We need the rotating face to which a robot's grippers are bolted, changed often and by many hands.

Datum: output face of the last reducer, z outward. The output has a Ø40 pilot 2 mm high, eight M3 threads on a 56 mm circle (first at 22.5°) and a Ø3 dowel position at 0°, 28 mm out. Its face is Ø62 and carries a 42 × 1 O-ring round the pilot. A fixed Ø24 tube stands in the centre and ends at z = 17; the part turns round it at up to 1,000°/s, and no coolant may get in between.

Tools need a 45 h7 spigot, and four M5 (first at 45°) and two 5 H7 holes (at 90° and 270°) on a 60 mm circle. A Ø4 zeroing pin enters radially at 180°, z = 4.5.

The load is 7 kg, 120 mm ahead of the tool face and 100 mm off axis, with up to 16 N m about the axis. Make 1,000 a year.

Frequent tool changes wear threads and spigot, so this is steel: C45 turned from bar, drilled and reamed on the mill, then chrome plated against coolant.

The disc is Ø68 and 9 mm thick, so each M5 gets a through thread of full depth. The reducer's output lies behind, so tool screws must enter less than 9 mm: a longer one bottoms on it and leaves the tool loose. The spigot stands 8 mm higher and ends level with the tube. That length is put to use: a 24 × 35 × 7 lip seal sits inside it and runs on the tube, leaving a 5 mm wall under the 45 mm diameter.

The eight M3 heads are sunk 3.5 mm, below the tool face. At about 4 kN each and a friction of 0.1 they hold 8 × 4,000 × 0.1 × 0.028 = 90 N m, well over 16. The Ø3 dowel therefore only sets the angle. Behind, a Ø40 recess 2.5 mm deep clears the end of the 2 mm pilot, so the faces meet. The O-ring seals this joint, which coolant can reach through the screw holes. The zeroing hole is 5 mm deep.

CAD program (CadQuery, mm):

```python
"""Tool flange. The datum, the reducer's output face, lies at z = 61 here."""

import math
import cadquery as cq

OUTPUT_X = 61
FLANGE_X = 70
SPIGOT_X = 78
FLANGE_D = 68
SPIGOT_D = 45
TOOL_PCD = 60
J6_ZERO_X = (47, 65.5)
WRIST_PIN = 4
ZERO_DEPTH = 5
CLEAR = {3: 3.4, 4: 4.5, 5: 5.5, 6: 6.6, 8: 9, 10: 11, 16: 17.5}
LEAD_IN = 0.5
J6_SPIGOT = 40
J6_SEAL = (24, 35, 7)
FLANGE_PCD = 56
FLANGE_DOWEL = (3, 8)
SCREW_GRIP = 5.5
DRILL_POINT = math.tan(math.radians(20))


def ream(origin, x_dir, normal, d, depth):
    """A blind hole's cutter, with its drill point. The normal looks out of the hole."""
    r = d / 2
    return (
        cq.Workplane("XZ")
        .polyline([(0, 0.5), (r, 0.5), (r, -depth), (0, -depth - r * DRILL_POINT)])
        .close()
        .revolve(360, (0, 0), (0, 1))
        .val()
        .moved(cq.Location(cq.Plane(origin, x_dir, normal)))
    )


flange_r, spigot_r = FLANGE_D / 2, SPIGOT_D / 2
pilot_r, bore_r, seal_r = J6_SPIGOT / 2, J6_SEAL[0] / 2 + 1, J6_SEAL[1] / 2
pilot_z, seal_z = OUTPUT_X + 2.5, SPIGOT_X - J6_SEAL[2]

# Points (radius, z)
outside = [
    (flange_r - LEAD_IN, OUTPUT_X),
    (flange_r, OUTPUT_X + LEAD_IN),
    (flange_r, FLANGE_X - LEAD_IN),
    (flange_r - LEAD_IN, FLANGE_X),
    (spigot_r, FLANGE_X),
    (spigot_r, SPIGOT_X - LEAD_IN),
    (spigot_r - LEAD_IN, SPIGOT_X),
]
inside = [
    (pilot_r + LEAD_IN, OUTPUT_X),
    (pilot_r, OUTPUT_X + LEAD_IN),
    (pilot_r, pilot_z),
    (bore_r + LEAD_IN, pilot_z),
    (bore_r, pilot_z + LEAD_IN),
    (bore_r, seal_z - LEAD_IN),
    (bore_r + LEAD_IN, seal_z),
    (seal_r, seal_z),
    (seal_r, SPIGOT_X - LEAD_IN),
    (seal_r + LEAD_IN, SPIGOT_X),
]
piece = (
    cq.Workplane("XZ")
    .polyline(outside + inside[::-1])
    .close()
    .revolve(360, (0, 0), (0, 1))
)

# Flange screws, with their heads sunk, and the tool's M5 threads
face = cq.Workplane("XY", origin=(0, 0, FLANGE_X))
piece = (
    piece.copyWorkplane(face)
    .polarArray(FLANGE_PCD / 2, 22.5, 360, 8)
    .cboreHole(CLEAR[3], 6, FLANGE_X - OUTPUT_X - SCREW_GRIP)
    .copyWorkplane(face)
    .polarArray(TOOL_PCD / 2, 45, 360, 4)
    .hole(5)
)

# Dowel holes for the tool and the output face, and the zero pin's hole in the rim
for y in (TOOL_PCD / 2, -TOOL_PCD / 2):
    piece = piece.cut(ream((0, y, FLANGE_X), (1, 0, 0), (0, 0, 1), 5, 6))
piece = piece.cut(
    ream((FLANGE_PCD / 2, 0, OUTPUT_X), (1, 0, 0), (0, 0, -1), FLANGE_DOWEL[0], FLANGE_DOWEL[1] / 2)
)
piece = piece.cut(
    ream((-FLANGE_D / 2, 0, J6_ZERO_X[1]), (0, 1, 0), (-1, 0, 0), WRIST_PIN, ZERO_DEPTH)
)

result = piece
```
